- Front carrying handle of a 14.8 kg portable rebar bender, which also serves as its front stand.
- Datum: the tool's axis and the handle's upright plane.
- It is joined for good to a 12 mm steel saddle plate lying in that plane. The plate is 98 mm wide, and its upright end edges run from 36 to 58 mm below the axis.
- The tool's head passes through the handle and is up to 65 mm across there. A gloved hand must fit above it.
- A rear foot, 233.5 mm behind, touches the ground 72 mm below the axis. The tool must stand level without being held.
- Room: a moving shoe comes to 12 mm ahead of the plane, and screw heads to 24 mm behind it. The locker space is 200 mm high.
- Worst steady load: the whole tool hung from the handle, 14.8 × 9.81 = 145 N. It also gets knocked about on site, outdoors.
- 3,000 a year.

A single bent rod can be both handle and front legs, so the tool needs no separate stand there. I use 16 mm round S235, which bends cold and welds readily to the saddle. It is powder coated after welding.

The legs stand 114 mm apart between centres, so their inner sides just meet the 98 mm plate. They end 72 mm below the axis, level with the rear foot. The ends are chamfered 1 mm.

The top runs 74 mm above the axis. Its underside is then 66 − 32.5 = 33.5 mm clear of the head, which leaves room for gloved fingers. Both corners have the same 30 mm radius, so one bending tool makes them.

With the whole tool hung from the middle of the top, and the legs taken as simple supports, the stress is 145 × 114/4/402 = 10 MPa. That leaves plenty in hand for knocks. The rod reaches 8 mm ahead of its plane, 4 mm short of the shoe.

CAD program (FreeCAD, mm):

```python
"""Loop handle."""

import math

import FreeCAD as App
import Part
from FreeCAD import Vector

AXIS = 72  # above the floor
HANDLE_D = 16
HANDLE_Y = 57
HANDLE_TOP = 74
HANDLE_R = 30

bend_y = HANDLE_Y - HANDLE_R
bend_z = HANDLE_TOP - HANDLE_R
bend_mid = HANDLE_R * math.sqrt(0.5)

foot_1 = Vector(0, -HANDLE_Y, -AXIS)
leg_1 = Vector(0, -HANDLE_Y, bend_z)
mid_1 = Vector(0, -bend_y - bend_mid, bend_z + bend_mid)
top_1 = Vector(0, -bend_y, HANDLE_TOP)
top_2 = Vector(0, bend_y, HANDLE_TOP)
mid_2 = Vector(0, bend_y + bend_mid, bend_z + bend_mid)
leg_2 = Vector(0, HANDLE_Y, bend_z)
foot_2 = Vector(0, HANDLE_Y, -AXIS)

path = Part.Wire([
    Part.LineSegment(foot_1, leg_1).toShape(),
    Part.Arc(leg_1, mid_1, top_1).toShape(),
    Part.LineSegment(top_1, top_2).toShape(),
    Part.Arc(top_2, mid_2, leg_2).toShape(),
    Part.LineSegment(leg_2, foot_2).toShape(),
])
profile = Part.Wire([Part.makeCircle(HANDLE_D / 2, foot_1)])
handle = path.makePipeShell([profile], True, False)

# both feet
feet = [e for e in handle.Edges if e.CenterOfMass.z < -AXIS + 0.1]
handle = handle.makeChamfer(1, feet)

result = handle
Part.show(result)
```
